Design the arm that joins a window sash to its sliding hinge. It lies flat on the sash's side. Lengths are from the pivot on the sliding shoe.

- A strut pivots on it at 90 mm. Both pivots are rivets with a 5 mm shoulder and a 4 mm tail, which is closed on the sash side and must end flush there.
- It is held to the sash, which is PVC, by 4 mm screws with countersunk 8 mm heads. The strut sweeps past on the other side, so nothing may stand proud there either.
- From strut to sash face there are 4.16 mm, which must also hold a 1 mm washer and at least 0.4 mm of float.
- A rib on the sash lies 7.5 mm to one side of the pivot line.
- Up to 14.5 N m bends it in its own plane.
- It fits either side of the window.
- Damp air, no painting; 40,000 a year.

The stack leaves 2.76 mm at most, so I take 2.66 mm strip, in stainless steel 304 for the damp. A width of 15 mm puts one edge on the sash's rib, which locates the arm.

Without the sash's help, the weakest section, across an 8 mm countersink, would see at most 14,500/85 = 171 MPa, under the yield of about 205 MPa. In fact the sash's side bar shares the load.

Screws at 30, 70 and 150 mm spread the moment, and the last lies 60 mm beyond the strut's pivot. The rivet holes are countersunk to 6 mm on the sash side, so the tails can be spun flush. The screw holes are countersunk on the opposite side, where the strut passes.

The shape is symmetrical about its length, so one blank serves left and right. It is blanked, pierced and countersunk, then tumbled to take off the edges. The smallest hole, 4 mm, is 1.5 thicknesses, which a punch stands.

CAD program (CadQuery, mm):

```python
"""Sash bar."""

import cadquery as cq

ARM = 90
ARM_W = 15
ARM_T = 2.66
BAR_L, BAR_SCREWS = 150, (30, 70, 150)
RIVET_TAIL = 4
RIVET_FLARE = 6
SCREW_HEAD = 8
SCREW_HOLE = 4.5

top = cq.Workplane("XY", origin=(0, 0, ARM_T))
# seen from below, local y runs down the bar
underside = cq.Workplane(cq.Plane(origin=(0, 0, 0), xDir=(1, 0, 0), normal=(0, 0, -1)))

bar = (
    cq.Workplane("XY")
    .center(0, -BAR_L / 2)
    .slot2D(BAR_L + ARM_W, ARM_W, 90)
    .extrude(ARM_T)
    .copyWorkplane(top)
    .pushPoints([(0, 0), (0, -ARM)])
    .cskHole(RIVET_TAIL, RIVET_FLARE, 90)
    .copyWorkplane(underside)
    .pushPoints([(0, y) for y in BAR_SCREWS])
    .cskHole(SCREW_HOLE, SCREW_HEAD, 90)
)

result = bar
```
